- Job: rear wall of a hanging robot's head. It carries the rear bearings of two swinging arms.
- Datum: midway between the arm axes, x right and y up, seen from outside.
- Bearings: 52 mm outside, 15 mm wide, at (±125, 0). They must be free to slide along their axes, and the wall is pushed over them at assembly. Each cover has four M5 screws on a 64 mm circle, at 45° to x and y.
- Two ribs on the inner face: M8 screws at (±55, 17) and (±55, 47), 4 mm dowels at (±60, 9).
- Two top plates on the edge y = 110: M8 at x = ±55, ±130, ±205; 8 mm dowels at ±92.5.
- Rod anchor outside: M8 at (-26, -60) and (42, -60); 8 mm dowels at (-8, -60) and (24, -60).
- An 8 mm gauge pin passes through at (±151, 36).
- Load: 7 kN radial in one bearing when an arm is driven into its stop.
- Dry hall; 40 a year.

The wall has to hold two bearing bores, and everything bolted to it, in true position. One milled piece of 20 mm 6061 does that, with the bores, dowel holes and gauge holes placed from common datums; it is then anodised.

The 52 mm bores run right through, with a lead-in at both ends. The bearings can enter from inside and still slide. At 7 kN the seat pressure is 7,000/(52 × 15) = 9 MPa. A boss of 46 mm radius leaves 20 mm of metal around each bore.

Outside the bosses the plate shrinks to two ears above y = 82, which is enough for the outer top screws. In the middle it runs down to y = -78 to carry the rod anchor. The 20 mm thickness also gives the top edge room for M8 threads and 8 mm dowels on its centre line. Dowel holes are 0.02 mm under size, so the dowels stay in this plate when the others come off.

The model, in CadQuery:

```python
"""Rear plate."""

import math
import cadquery as cq

SHOULDER_X = 125
PITCH = {5: 0.8, 6: 1, 8: 1.25, 10: 1.5, 12: 1.75, 16: 2}
TAP_DRILL = {5: 4.2, 6: 5, 8: 6.8, 10: 8.5, 12: 10.2, 16: 14}
CLEARANCE = {5: 5.5, 6: 6.6, 8: 9}
COUNTERBORE = {5: (9.5, 6), 6: (11, 6.5), 8: (15, 9)}  # diameter, depth
REAMER_ROOM = 0.6
LEAD_IN = 0.5
DRIVE_FIT = 0.02
PLATE = 20
HEAD_X = 215
WALL_TOP = 110
WALL_BOTTOM = -78
CHANNEL_X = 45
RIB_X = CHANNEL_X + PLATE / 2
SHOULDERS = [(SHOULDER_X, 0), (-SHOULDER_X, 0)]
EDGE_SCREW_X = (RIB_X, 130, 205)
EDGE_DOWEL_X = 92.5
RIB_END_Z = (47, 17)
REAR_EAR_Z = 82
REAR_BOSS_R = 46
RIB_R = 18
TONGUE_SCREWS = [(-26, -60), (42, -60)]
TONGUE_DOWELS = [(24, -60), (-8, -60)]  # for the rod anchor, or tongue; both holes are round here, and the anchor has a slot for the second dowel
DOWEL, SMALL_DOWEL = (8, 24), (4, 12)  # each is driven into one piece and slides in the other
DOWEL_DEPTH = 13
SMALL_DOWEL_DEPTH = 6.5
RIB_DOWEL_OUT = 5
RIB_DOWEL_Z = 9
ZERO_PIN, ZERO_HOLE = 8, (26, 36)  # a gauge pin through the rear plate into the hub holds an arm level while its encoder is zeroed
REAR_BEARING = (25, 52, 15, 33.6)
CAP_CIRCLE = 64


def belt(*wheels):
    """The outline inside a belt that runs anticlockwise round circles (x, y, r); r = 0 is a corner, r < 0 a hollow."""
    runs = []
    for (x0, y0, r0), (x1, y1, r1) in zip(wheels, wheels[1:] + wheels[:1]):
        turn = math.atan2(y1 - y0, x1 - x0) - math.acos((r0 - r1) / math.hypot(x1 - x0, y1 - y0))
        out = cq.Vector(math.cos(turn), math.sin(turn))
        runs.append((cq.Vector(x0, y0) + out * r0, cq.Vector(x1, y1) + out * r1))
    outline = cq.Workplane("XY").moveTo(runs[0][0].x, runs[0][0].y)
    for (_, end), (following, _) in zip(runs, runs[1:] + runs[:1]):
        outline = outline.lineTo(end.x, end.y)
        if (following - end).Length > 1e-6:
            outline = outline.tangentArcPoint((following.x, following.y), relative=False)
    return outline.close()


def both_sides(*half):
    """The corners or circles of a right half, from the bottom up, and then those of the left half."""
    return (*half, *[(-x, y, r) for x, y, r in reversed(half) if x])


def circle_of(count, diameter, first=0):
    turns = [math.radians(first + 360 * k / count) for k in range(count)]
    return [(diameter / 2 * math.cos(a), diameter / 2 * math.sin(a)) for a in turns]


def turned(*profile):
    """A body of revolution about z, from the corners (diameter, z) of its section."""
    section = cq.Workplane("XZ").polyline([(d / 2, z) for d, z in profile]).close()
    return section.revolve(360, (0, 0, 0), (0, 1, 0)).val()


def drill_point(d):
    return d / 2 / math.tan(math.radians(59))


def plain(d, depth):
    return turned((0, 0), (d, 0), (d, -depth), (0, -depth))


def tapped(d, depth, pilot_depth=None):
    """A blind thread; the tap drill goes three pitches further."""
    core, end = TAP_DRILL[d], pilot_depth or depth + 3 * PITCH[d]
    return turned((0, 0), (d, 0), (d, -depth), (core, -depth), (core, -end), (0, -end - drill_point(core)))


def counterbored(d, through, sunk=None):
    wide, deep = COUNTERBORE[d][0], sunk or COUNTERBORE[d][1]
    return turned((0, 0), (wide, 0), (wide, -deep), (CLEARANCE[d], -deep), (CLEARANCE[d], -through), (0, -through))


def seat(d, depth, both_ends=False, lead=LEAD_IN):
    """A bore that fits, with its lead-in."""
    far = [(d, lead - depth), (d + 2 * lead, -depth)] if both_ends else [(d, -depth)]
    return turned((0, 0), (d + 2 * lead, 0), (d, -lead), *far, (0, -depth))


def dowelled(d, depth):
    """A blind reamed hole over its pilot."""
    pilot, end = round(d) - 0.2, depth + REAMER_ROOM
    return turned((0, 0), (d + 2 * LEAD_IN, 0), (d, -LEAD_IN), (d, -depth), (pilot, -depth), (pilot, -end), (0, -end - drill_point(pilot)))


def cut(body, hole, points, way=(0, 0, 1)):
    """Sinks a hole at points of a face that looks along way."""
    for point in points:
        body = body.cut(cq.Workplane(obj=hole.moved(cq.Plane(origin=point, normal=way).location)))
    return body


def on(z, points):
    return [(x, y, z) for x, y in points]


def round_shoulders(points):
    return [(x + u, y + v) for x, y in SHOULDERS for u, v in points]


RIB_SCREWS = [(s * RIB_X, z) for s in (1, -1) for z in RIB_END_Z]
WALL_THREADS = [(s * x, WALL_TOP, PLATE / 2) for s in (1, -1) for x in EDGE_SCREW_X]
WALL_DOWELS = [(s * EDGE_DOWEL_X, WALL_TOP, PLATE / 2) for s in (1, -1)]
RIB_DOWELS = [(s * (RIB_X + RIB_DOWEL_OUT), RIB_DOWEL_Z) for s in (1, -1)]
ZERO_HOLES = [(s * (SHOULDER_X + ZERO_HOLE[0]), ZERO_HOLE[1]) for s in (1, -1)]
CAP_SCREWS = circle_of(4, CAP_CIRCLE, 45)
HEAD_THREAD = 17


def cut_wall_holes(body):
    """The holes for the ribs, the top plates and the rod anchor."""
    body = cut(body, counterbored(8, PLATE), on(PLATE, RIB_SCREWS))
    body = cut(body, dowelled(SMALL_DOWEL[0] - DRIVE_FIT, SMALL_DOWEL_DEPTH), on(0, RIB_DOWELS), (0, 0, -1))
    body = cut(body, plain(8, PLATE), on(PLATE, TONGUE_SCREWS))
    body = cut(body, dowelled(DOWEL[0] - DRIVE_FIT, DOWEL_DEPTH), on(PLATE, TONGUE_DOWELS))
    body = cut(body, tapped(8, HEAD_THREAD), WALL_THREADS, (0, 1, 0))
    return cut(body, dowelled(DOWEL[0] - DRIVE_FIT, DOWEL_DEPTH), WALL_DOWELS, (0, 1, 0))


def rear_plate_outline():
    side = SHOULDER_X + REAR_BOSS_R
    return belt(*both_sides((CHANNEL_X, WALL_BOTTOM + RIB_R, RIB_R),  # it carries the rod anchor
                            (SHOULDER_X, 0, REAR_BOSS_R), (side + RIB_R, REAR_EAR_Z - RIB_R, -RIB_R),
                            (HEAD_X - RIB_R, REAR_EAR_Z + RIB_R, RIB_R), (HEAD_X, WALL_TOP, 0)))


plate = rear_plate_outline().extrude(PLATE)
plate = cut(plate, seat(REAR_BEARING[1], PLATE, True), on(PLATE, SHOULDERS))  # the bearings float here
plate = cut(plate, plain(5, PLATE), on(PLATE, round_shoulders(CAP_SCREWS)))
plate = cut(plate, seat(ZERO_PIN, PLATE), on(PLATE, ZERO_HOLES))
plate = cut_wall_holes(plate)

result = plate
```
